- Turns a table tennis ball (40 to 40.6 mm) out of a turning pocket wheel and into a straight duct.
- Datum: wheel axis, angles anticlockwise from horizontal. Balls ride at 32 mm radius and should leave at −60°, along a duct rising at 30°.
- The duct's roof runs 21.8 mm above the ball's centre line.
- The wheel is two discs with inner faces 26 mm apart. Between them turns a gear of 10.9 mm radius. It drives another of the same radius, which lies above the axis on an upright shaft, with its back 13 mm up.
- Support: two posts at radius 48, angle 31°, and radius 50, angle 44°; their height can be set to suit.
- Load: the drive stalls at 0.75 N m, which puts up to 35 N on a wedged ball.
- A second one, turned over, serves the inlet when the wheel backs off. The inlet and its two posts mirror the outlet's about a line through the axis at 75°.
- 6,000 a year, indoors, unlubricated.

The ball has to slide off without being marked, so the piece is acetal. It works in one plane, so a flat blank cut by laser from 4 mm sheet is enough. It needs no mould, and the same blank turned over fits the other side. There it passes the upright shaft's gear with 2.4 mm to spare.

The lower edge continues the duct's roof: it lies 10.2 mm from the axis, which is 32 − 21.8. The tip has a 2 mm radius and ends about 17 mm from the axis, 6 mm clear of the gear on that axis. From there the outline widens back to the two posts, where 3.4 mm holes take the screws.

With 35 N on the tip, the weakest section lies 4 mm behind it and is 6 mm deep. The stress is 35 × 4 / (4 × 6² / 6) = 5.8 MPa, little for acetal. With 4 mm between discs 26 mm apart, each side keeps 11 mm of room.

The part in CadQuery (millimetres):

```python
"""Ball stripper. Reaches between the discs and peels the ball out of its pocket: one at the outlet, and one at the inlet for when the wheel backs off."""

import math
import cadquery as cq

CLEAR_3 = 3.4
BALL_WAY = 21.8  # half the duct's clear width
POCKET_CIRCLE = 32
DUCT_UP = 30
STRIPPER_T, STRIPPER_SCREWS = 4, [(48, 31), (50, 44)]  # radius and angle about the wheel


def polar(r, angle, centre=(0, 0)):
    return centre[0] + r * math.cos(math.radians(angle)), centre[1] + r * math.sin(math.radians(angle))


def belt(*circles):
    """The outline of a belt round circles (x, y, r), taken anticlockwise."""
    lines = []
    for (ax, ay, ar), (bx, by, br) in zip(circles, circles[1:] + circles[:1]):
        out = math.degrees(math.atan2(by - ay, bx - ax) - math.acos((ar - br) / math.hypot(bx - ax, by - ay)))
        lines.append((polar(ar, out, (ax, ay)), polar(br, out, (bx, by)), out))
    outline = cq.Workplane("XY").moveTo(*lines[-1][1])
    for (x, y, r), (_, _, before), (end, onward, after) in zip(circles, lines[-1:] + lines, lines):
        sweep = (after - before) % 360
        outline = outline.threePointArc(polar(r, before + sweep / 2, (x, y)), end).lineTo(*onward)
    return outline.close()


def stripper_outline():
    roof = lambda along: polar(POCKET_CIRCLE - BALL_WAY - 2, DUCT_UP - 90, polar(along, DUCT_UP))
    return belt((*roof(17), 2), (*roof(39), 2), *[(*polar(r, a), 4.5) for r, a in STRIPPER_SCREWS])


screw_holes = (
    cq.Workplane("XY")
    .pushPoints([polar(r, a) for r, a in STRIPPER_SCREWS])
    .circle(CLEAR_3 / 2)
    .extrude(STRIPPER_T)
)
stripper = stripper_outline().extrude(STRIPPER_T).cut(screw_holes)

result = stripper
```
